Hold a small gear motor down on a robot's 2 mm deck, square to it and unable to slide along its axis. 6,000 a year; pupils fit it with a screwdriver.

Datum: the deck's top face, below the middle of the gearbox's front face; y runs back along the motor, in mm. The motor is 12 wide, 10 high and 24 long, with its shaft at z = 5 and a 4 mm bush 0.7 proud in front. The gearbox's front plate is 0.8 thick, with an open gap behind it to y = 4.1; posts in the gap reach x = ±5.2. The deck begins at y = 8.5. It has 2.2 mm holes at (±9, 12) for M2 screws with lock nuts 4 across flats, and 2.5 mm holes at (±9, 17.1) for locating. A rubber pad, 4 x 8 x 0.8, takes up play on the motor's can.

The wheel lifts the shaft with 21 N at y = -4.9. Ahead of y = 5, stay within 13 mm of the shaft's axis, and don't pass y = -2.

A saddle over the motor needs only the two screws. I mould it in nylon 6, which takes knocks and pressed-in nuts without cracking. Walls are 1.4 mm with 0.1 to 0.2 mm of play round the motor.

A lip in front and two ribs behind catch the gearbox's front plate, so the motor can't slide. The ribs stand in 0.7 mm and miss the posts. A 5 mm slot in the lip lets shaft and bush drop in. The pad sits in a shallow pocket in the roof and is squeezed by 0.2 mm.

The wheel's 21 N becomes about 25 N under the roof's front edge. The bracket pries on its rear end, 7.5 mm behind the screws, so each screw pulls about 33 N, which is little for M2. The nuts sit on 1.5 mm of nylon in pockets with crush ribs. The pockets thin the saddle's sides to 0.7 mm locally. Two pegs, 18 mm apart with 0.15 mm of play, hold the bracket square within about half a degree.

The part in CadQuery (millimetres):

```python
"""Motor bracket."""

import math
import cadquery as cq

SIDES = (-1, 1)
DRAFT = 1
FINE_DRAFT = 0.6
ROOT_R = 0.4  # inside corners of the mouldings
LEAD_IN = 0.3
NUT_SEAT = 1.5  # plastic under an M2 lock nut
PEG_HOLE_D, PEG_PLAY, PEG_L = 2.5, 0.15, 1.8  # moulded pegs that locate in the decks
CRUSH_RIB_R, CRUSH = 0.3, 0.1
MOTOR_W, MOTOR_H = 12, 10
GEARBOX_L, CAN_L, CAP_L = 9, 13, 2
MOTOR_L = GEARBOX_L + CAN_L + CAP_L
GEAR_PLATE = 0.8
M2_CLEAR = 2.2
BRACKET_WALL, BRACKET_PLAY, BRACKET_L, BRACKET_EDGE = 1.4, 0.1, 19.5, 2
BRACKET_LIP, BRACKET_SLOT_W, BRACKET_RIB = 1.1, 5, (0.7, 1.2)
GRIP_Y, GRIP_W, GRIP_L, GRIP_T, GRIP_SQUEEZE = 13.8, 4, 8, 0.8, 0.2  # rubber pad on the motor's can
GRIP_SEAT_Z = MOTOR_H + GRIP_T - GRIP_SQUEEZE
EAR_PITCH, EAR_Y, EAR_D, EAR_H = 18, 12, 6.8, 3.7
LOCK_NUT_AF, NUT_POCKET_PLAY, NUT_RIB_L = 4, 0.2, 1.3  # M2 lock nut
FOOT_W, FOOT_L, BRACKET_PEG_Y = 22.4, 7, 17.1


def peg(length=PEG_L):
    """Stands on z = 0, with draft and a lead-in."""
    root_r = (PEG_HOLE_D - PEG_PLAY) / 2
    tip_r = root_r - length * math.tan(math.radians(FINE_DRAFT))
    return (
        cq.Workplane("XZ")
        .polyline([(0, 0), (root_r, 0), (tip_r, length - LEAD_IN), (tip_r - LEAD_IN, length), (0, length)])
        .close()
        .revolve(360, (0, 0, 0), (0, 1, 0))
    )


def bracket_block():
    """The saddle's outer body. y = 0 is the gearbox's front face, z = 0 the deck."""
    length = BRACKET_L + BRACKET_LIP + 0.2
    return (
        cq.Workplane("XY", origin=(0, BRACKET_L - length / 2, 0))
        .rect(MOTOR_W + 2 * BRACKET_WALL + 0.4, length)
        .extrude(MOTOR_H + BRACKET_PLAY + BRACKET_WALL, taper=FINE_DRAFT)
        .faces(">Z")
        .edges("|Y")
        .fillet(BRACKET_EDGE)
    )


roof = MOTOR_H + BRACKET_PLAY
lean = roof * math.tan(math.radians(FINE_DRAFT))
half = MOTOR_W / 2 + BRACKET_PLAY + lean
rib_out, rib_w = BRACKET_RIB
rib_y = GEAR_PLATE + BRACKET_PLAY + lean
foot_y = BRACKET_PEG_Y + (FOOT_W - EAR_PITCH - FOOT_L) / 2


def room_outline(grow=0):
    """The motor's room on the deck, with every wall moved back by grow."""
    front = -BRACKET_PLAY - lean - grow
    back = -BRACKET_PLAY - lean + MOTOR_L + grow
    wall = half + grow
    rib = half - rib_out + grow
    rib_front, rib_back = rib_y + grow, rib_y + rib_w - grow
    right = [(wall, front), (wall, rib_front), (rib, rib_front), (rib, rib_back), (wall, rib_back), (wall, back)]
    return right + [(-x, y) for x, y in reversed(right)]


def nut_outline(af):
    """A hexagon with two of its flats facing along x."""
    corner_r = af / math.sqrt(3)
    angles = [math.radians(30 + 60 * i) for i in range(6)]
    return [(corner_r * math.cos(a), corner_r * math.sin(a)) for a in angles]


ears = (
    cq.Workplane("XY", origin=(0, EAR_Y, 0))
    .slot2D(EAR_PITCH + EAR_D, EAR_D)
    .extrude(EAR_H, taper=DRAFT)
)
bracket = (
    bracket_block()
    .union(ears)
    .edges()
    .filter(lambda e: abs(e.Center().z - EAR_H / 2) < 0.1 and abs(e.Center().x) < EAR_PITCH / 2 - ROOT_R)
    .fillet(ROOT_R)
)

# A foot with two pegs squares the wheel to the deck
foot = (
    cq.Workplane("XY", origin=(0, foot_y, 0))
    .placeSketch(cq.Sketch().rect(FOOT_W, FOOT_L).vertices().fillet(BRACKET_EDGE))
    .extrude(BRACKET_WALL, taper=DRAFT)
)
bracket = bracket.union(foot)

# Room for the N20 frame. The front plate is caught between the lip and two ribs
room = cq.Workplane("XY").polyline(room_outline()).close().extrude(roof, taper=FINE_DRAFT)
bracket = (
    bracket.cut(room)
    .edges("|Y")
    .filter(lambda e: abs(e.Center().z - roof) < 1e-4 and abs(e.Center().x) > half - rib_out / 2)
    .fillet(ROOT_R)
)

# Walls, lip and ribs all lead the motor in
mouth = (
    cq.Workplane("XY")
    .polyline(room_outline(LEAD_IN))
    .close()
    .workplane(offset=LEAD_IN)
    .polyline(room_outline())
    .close()
    .loft(ruled=True)
)
bracket = bracket.cut(mouth)
for side in SIDES:
    pin = peg().rotate((0, 0, 0), (1, 0, 0), 180)
    bracket = bracket.union(pin.translate((side * EAR_PITCH / 2, BRACKET_PEG_Y, 0)))

# Seat for the rubber pad, with room for it to bulge
grip_seat = (
    cq.Workplane("XY", origin=(0, GRIP_Y, roof))
    .placeSketch(cq.Sketch().rect(GRIP_W + GRIP_T, GRIP_L + GRIP_T).vertices().fillet(ROOT_R))
    .extrude(GRIP_SEAT_Z - roof, taper=5 * DRAFT)
)
slot_h = (MOTOR_H + BRACKET_SLOT_W) / 2
slot = (
    cq.Workplane("XZ", origin=(0, 0, slot_h / 2))
    .placeSketch(cq.Sketch().trapezoid(BRACKET_SLOT_W, slot_h, 90 - DRAFT))
    .extrude(2 * BRACKET_LIP)
)
bracket = bracket.cut(grip_seat).cut(slot)

# Pockets keep the nuts from turning, and two crush ribs in each keep them in
pocket_af = LOCK_NUT_AF + NUT_POCKET_PLAY
nut_pocket = (
    cq.Workplane("XY", origin=(0, 0, NUT_SEAT))
    .polyline(nut_outline(pocket_af))
    .close()
    .workplane(offset=MOTOR_H)
    .polyline(nut_outline(pocket_af + 2 * MOTOR_H * math.tan(math.radians(FINE_DRAFT))))
    .close()
    .loft(ruled=True)
)
screw_hole = cq.Workplane("XY").circle(M2_CLEAR / 2).extrude(NUT_SEAT)
rib_top = NUT_RIB_L + 2 * LEAD_IN
crush_rib = (
    cq.Workplane("XZ")
    .polyline([(0, 0), (CRUSH_RIB_R, 0), (CRUSH_RIB_R, NUT_RIB_L), (CRUSH_RIB_R / 6, rib_top), (0, rib_top)])
    .close()
    .revolve(360, (0, 0, 0), (0, 1, 0))
)
crush_rib_x = LOCK_NUT_AF / 2 - CRUSH + CRUSH_RIB_R
for side in SIDES:
    nut_x = side * EAR_PITCH / 2
    bracket = bracket.cut(nut_pocket.translate((nut_x, EAR_Y, 0)))
    bracket = bracket.cut(screw_hole.translate((nut_x, EAR_Y, 0)))
    for end in SIDES:
        bracket = bracket.union(crush_rib.translate((nut_x + end * crush_rib_x, EAR_Y, NUT_SEAT)))

result = bracket
```
